We need 6,000 a year of a conductor that takes 250 A out of a breaker pole and, on the way, gives off about 12 W to heat the bimetal that senses overload. With y measured from the breaker's middle toward the load end and z from its back, two braids are welded on near the floor at y 33, and a 20 mm wide busbar is bolted down with M8 at y 72, z 25, its end at y 62. The floor is at z 5, with a 4.4 mm screw hole on the centreline at y 41; the bimetal's foot needs a face at y 49.5 from z 13 up, a magnet yoke lies against the other side at y 53.5 with its legs 17 mm apart, and two bosses at y 54 to 62 leave 19 mm between them just below z 25.

Here the conductor is also the heater, so its resistance matters as much as its section. At 0.29 µΩ·m, nickel silver gives about 0.19 mΩ over the 40 mm of path from braids to busbar, at some 60 mm² on average. That makes 250² x 0.00019 = 12 W. Copper of the same shape would give less than 1 W.

The strip is 4 mm thick, which fills the space between bimetal and yoke. It runs along the floor, rises at y 51.5 and turns out to the terminal pad.

Most of it is 18 mm wide, which leaves about 0.5 mm a side between the bosses, so they take the terminal bolt's torque. Round the riser it is necked to 14 mm. That clears the yoke's legs by 1.5 mm a side, and raises the heat per millimetre by 72 / 56, or 29%, just where the bimetal stands.

A progressive die pierces, necks and bends it. An M4 thread in the floor leg takes the holding screw, and the strap is silver plated.

CAD program (CadQuery, mm):

```python
"""Load strap. Nickel silver, which gives off 12 W at the rated current: its neck, which rises 75 K at 1.05 and 115 K at 1.3 times that current, heats the bimetal and excites the magnet.
Here y runs the other way from the brief's: the load end lies at negative y. The origin is the same."""

import cadquery as cq

SIDES = (-1, 1)
INSULATOR_H = 25
MAIN_L = 165
TERMINAL_Y = 72
PAD_Z = INSULATOR_H  # the pad's top lies level with the tops of the insulators that carry the busbar
MAIN_FLOOR = 5
STRAP_W = 18
STRAP_T = 4
PAD_HOLE = 8.4
STRAP_THREAD = 4
LOAD_RISER = -51.5
LOAD_TOE = -27
HEATER_W = 14
HEATER_SPAN = (-58.5, -45)
STRAP_SCREW_Y = 41
LOAD_SCREWS = [(0, -STRAP_SCREW_Y)]

width = STRAP_W
t = STRAP_T
neck = HEATER_W
span = HEATER_SPAN
screws = LOAD_SCREWS

end = -(MAIN_L / 2 - 1)
front, back = LOAD_RISER + t / 2, LOAD_RISER - t / 2  # the riser's two faces

# each bend has inside radius t and outside radius 2 * t
low_y, low_z = front + t, MAIN_FLOOR + 2 * t  # centre of the lower bend
high_y, high_z = back - t, PAD_Z - 2 * t  # centre of the upper bend

conductor = (
    cq.Workplane("YZ")
    .moveTo(LOAD_TOE, MAIN_FLOOR)
    .lineTo(low_y, MAIN_FLOOR)
    .tangentArcPoint((back, low_z), relative=False)
    .lineTo(back, high_z)
    .tangentArcPoint((high_y, PAD_Z - t), relative=False)
    .lineTo(end, PAD_Z - t)
    .lineTo(end, PAD_Z)
    .lineTo(high_y, PAD_Z)
    .tangentArcPoint((front, high_z), relative=False)
    .lineTo(front, low_z)
    .tangentArcPoint((low_y, MAIN_FLOOR + t), relative=False)
    .lineTo(LOAD_TOE, MAIN_FLOOR + t)
    .close()
    .extrude(width / 2, both=True)
)

neck_sides = (
    cq.Workplane("XY")
    .pushPoints([(s * (neck + width) / 2, sum(span) / 2) for s in SIDES])
    .rect(width, span[1] - span[0])
    .extrude(PAD_Z)
)

result = (
    conductor.cut(neck_sides)
    .copyWorkplane(cq.Workplane("XY", origin=(0, 0, PAD_Z)))
    .pushPoints(screws)
    .hole(STRAP_THREAD)
    .pushPoints([(0, -TERMINAL_Y)])
    .hole(PAD_HOLE)
)
```
